This is the front half of a splash-proof core inside a rolling dog toy. We need 50,000 a year. Measure from the toy's middle on the wheel axis: x right, y up, z forward.

The rear half meets it at z = 0 with a lip 0.8 high and 0.65 thick on the inner side of its wall. It takes four 2.2 × 8 screws from behind, through 2.4 mm ears at (±51.4, ±9.3). Gearbox noses of radius 6.25, tapering 1°, run from |x| = 44.4 to 55, and each end carries 75 N under a dog's paw. Each drive ends in a gearbox face at |x| = 44.4, which needs holding endwise. Both drives stand on a keel, whose top lies at y = −8.4 and runs out to |x| = 46.9, and which mustn't turn in the core. A wheel hub turns round the ears at each end, with an inside radius of 13.4 from |x| = 50.6 to 54.

A cover slides over from the left. Its bore radius is 17.2 at x = 0 and 21.45 at x = 38, with a flat at z = 15.8 in the middle that must stop it turning. The board's front is at z = 11.7. It carries eye LEDs around x = ±15, a charging socket with an 8 × 3 rim at (38.2, −3.5) and a switch at (27.7, −0.8) under a 6 mm rubber key. A rubber gasket needs 2.7 mm between board and wall.

Light has to get out and drool mustn't get in, so I mould the whole shell in clear PC and leave the wall closed in front of the LEDs. Only the socket and the key get openings: 8.8 × 3.8 mm and 6.6 mm across.

The front is flat at z = 15.6, which keys the cover with 0.2 mm of gap. The wall there is 1.2 mm, so its inside lies at 14.4, exactly 2.7 mm before the board. Elsewhere the wall is 1.5 mm, and 1.3 mm at the ends. The left half stays at 17 mm radius so the cover's waist passes, and the right half flares to 21.2 mm.

Two ribs reach back to within 0.05 mm of the board, above and below the socket, and take the pull when a plug is withdrawn. Half sleeves close round the noses. Two ribs at each end stand about 0.15 mm off the gearbox face, and the lower one lies about 0.1 mm over the keel. Bosses 5.8 mm high take the four screws and stay within 13 mm of the axis, 0.4 mm inside the hubs, and a rebate in the rim receives the lip and its sealant.

The part in build123d (millimetres):

```python
"""Front shell. Of clear plastic: the lights shine through its closed wall."""

import math
from build123d import *

BASE = (Align.CENTER, Align.CENTER, Align.MIN)
DRAFT, RIB_DRAFT, CORNER_R = 1, 0.5, 0.4
MOUTH_X = 38
CORE_R, FLARE_R, CORE_WALL, CORE_HALF, CORE_END_WALL = 17, 21.2, 1.5, 48.5, 1.3
CORE_FLAT, CORE_FLAT_WALL, CORE_LEAD = 15.6, 1.2, (1.4, 0.8)
LAP_T, LAP_H, LAP_GAP = 0.65, 0.8, 0.12
COLLAR_TO, COLLAR_R = 54.3, 7.5  # the half sleeves that shut in each gearbox nose
END_RIB_ZS, END_RIB_T, END_RIB_GAP = (10, -7.75), 1, 0.15  # they hold the drives endwise; the lower ones lie over the keel and keep it from turning
EAR_X, EAR_Z, EAR_T, EAR_BOSS_D, EAR_BOSS_H = 51.4, 9.3, 2.4, 4.8, 5.8
MOTOR_X = 29.5
CASE_H = 13.5
LID_T = 1.4
NOSE_R, NOSE_END = 6.25, 55  # the gearbox nose's radius at its root, and how far out it ends
SHELL_PILOT = 1.85
BOARD_T = 1
BOARD_Y = -10.7
USB_AT, BUTTON_AT = (38.2, -3.5), (27.7, -0.8)
USB_WINDOW, USB_RIB_Y, USB_RIB_L, USB_RIB_GAP = (8.8, 3.8), 4, 8, 0.05  # the ribs stand in front of the board, above and below the socket, and take the plug's pull
CAP_D = 6
CAP_GAP = 0.3
LID_X = MOTOR_X + CASE_H
BOARD_ROOM = CORE_FLAT - CORE_FLAT_WALL + BOARD_Y - BOARD_T


def slope(angle):
    return math.tan(math.radians(angle))


def core_outline(inset=0, right=1, lead=False):
    """Half the core's length section, drawn in by inset. right is the sign of X at the toy's right end."""
    end, radius, flare = CORE_HALF + 1, CORE_R - inset, FLARE_R - inset
    with BuildSketch(mode=Mode.PRIVATE) as outline:
        with BuildLine():
            TangentArc((0, radius), (right * MOUTH_X, flare), tangent=(right, 0))
            left = [(-end, radius - CORE_LEAD[1] * (1 + 1 / CORE_LEAD[0])), (CORE_LEAD[0] - CORE_HALF, radius)] if lead else [(-end, radius)]
            Polyline(*[(right * x, r) for x, r in ((MOUTH_X, flare), (end, flare), (end, 0), (-end, 0), *left, (0, radius))])
        make_face()
    return outline.sketch


def core_form(inset=0, right=1, lead=False):
    with BuildPart() as form:
        revolve(core_outline(inset, right, lead), Axis.X)
    return form.part


def half_core(inset, half, right, flat=None, lead=False):
    """Half the core's form, with drafted ends."""
    with BuildPart() as form:
        with BuildSketch():
            Rectangle(2 * half, 4 * FLARE_R)
        extrude(amount=flat or FLARE_R + 1, taper=RIB_DRAFT + 0.1)
        add(core_form(inset, right, lead), mode=Mode.INTERSECT)
    return form.part


def lap(inset, half, right):
    """The joint face's outline, drawn in by inset."""
    with BuildSketch(mode=Mode.PRIVATE) as face:
        add(core_outline(inset, right))
        mirror(about=Plane.XZ)
        Rectangle(2 * half, 4 * FLARE_R, mode=Mode.INTERSECT)
    return face.sketch


def half_shell(right, flat=None):
    """What both shells have: wall, end walls, and the half sleeves with their ears."""
    root, rib_edge = CORE_HALF - CORE_END_WALL / 2, LID_X + LID_T + END_RIB_GAP + CORE_R * slope(RIB_DRAFT) / 2
    with BuildPart() as ribs:
        for y in END_RIB_ZS:
            with BuildSketch():
                with Locations((rib_edge, y), (-rib_edge - CORE_R, y)):
                    Rectangle(CORE_R, END_RIB_T, align=(Align.MIN, Align.CENTER))
            extrude(amount=FLARE_R, taper=-RIB_DRAFT)
    with BuildPart() as collar:
        with BuildSketch(Plane.YZ.offset(root)):
            Circle(COLLAR_R)
        extrude(amount=COLLAR_TO - root, taper=DRAFT)
        with BuildSketch():
            Rectangle(2 * COLLAR_TO, 4 * COLLAR_R)
        extrude(amount=COLLAR_R + 1, taper=DRAFT, mode=Mode.INTERSECT)
        with BuildSketch() as ears:
            with Locations(((root + COLLAR_TO) / 2, 0)):
                Rectangle(COLLAR_TO - root, 2 * EAR_Z + EAR_BOSS_D + 0.4)
            fillet(ears.vertices().group_by(Axis.X)[-1], EAR_BOSS_D / 2)
        extrude(amount=EAR_T, taper=DRAFT)
    with BuildPart() as room:
        add(half_core(CORE_WALL, CORE_HALF - CORE_END_WALL, right, flat and flat - CORE_FLAT_WALL))
        fillet([edge for edge in room.edges() if abs(edge.center().X) > LID_X + LID_T and edge.center().Z > 1], CORNER_R)
        add(ribs.part, mode=Mode.SUBTRACT)
    with BuildPart() as shell:
        add(half_core(0, CORE_HALF, right, flat, lead=True))
        add(room.part, mode=Mode.SUBTRACT)
        with Locations(Rot(0, 0, 0), Rot(0, 0, 180)):
            add(collar.part)
        add(nose_seats(), mode=Mode.SUBTRACT)
    return shell.part


def nose_seats():
    root = NOSE_R + 0.02 + slope(DRAFT)
    with BuildPart() as seats:
        with BuildSketch(Plane.YZ.offset(LID_X + LID_T - 1)):
            Circle(root)
        extrude(amount=NOSE_END - LID_X, taper=DRAFT)
        mirror(about=Plane.YZ)
    return seats.part


inside = CORE_FLAT - CORE_FLAT_WALL
with BuildPart() as shell:
    add(half_shell(1, CORE_FLAT))
    extrude(lap(CORE_WALL - LAP_T - LAP_GAP, CORE_HALF - CORE_END_WALL - 0.2, 1), LAP_H + LAP_GAP, dir=(0, 0, 1), mode=Mode.SUBTRACT)
    with BuildSketch():
        with GridLocations(2 * EAR_X - 1.2, 2 * EAR_Z, 2, 2):
            RectangleRounded(EAR_BOSS_D + 1.2, EAR_BOSS_D, 1)
    extrude(amount=EAR_BOSS_H, taper=DRAFT)
    with GridLocations(2 * EAR_X, 2 * EAR_Z, 2, 2):
        Cone(SHELL_PILOT / 2 + 0.03, SHELL_PILOT / 2 - 0.03, EAR_BOSS_H, align=BASE, mode=Mode.SUBTRACT)
    with BuildSketch(Plane.XY.offset(inside - BOARD_ROOM + USB_RIB_GAP)):
        with Locations(*[(USB_AT[0], USB_AT[1] + side * USB_RIB_Y) for side in (-1, 1)]):
            SlotOverall(USB_RIB_L, END_RIB_T)
    extrude(amount=BOARD_ROOM, taper=-DRAFT)
    with BuildSketch(Plane.XY.offset(inside)):
        with Locations(USB_AT):
            RectangleRounded(*USB_WINDOW, 0.6)
        with Locations(BUTTON_AT):
            Circle(CAP_D / 2 + CAP_GAP)
    extrude(amount=CORE_FLAT_WALL, mode=Mode.SUBTRACT)
    chamfer([edge for wire in shell.faces().filter_by(Plane.XY).filter_by_position(Axis.Z, inside, inside)[0].inner_wires() for edge in wire.edges()
             if abs(wire.bounding_box().center().Y - USB_AT[1]) < 1], CAP_GAP)

result = shell.part
```
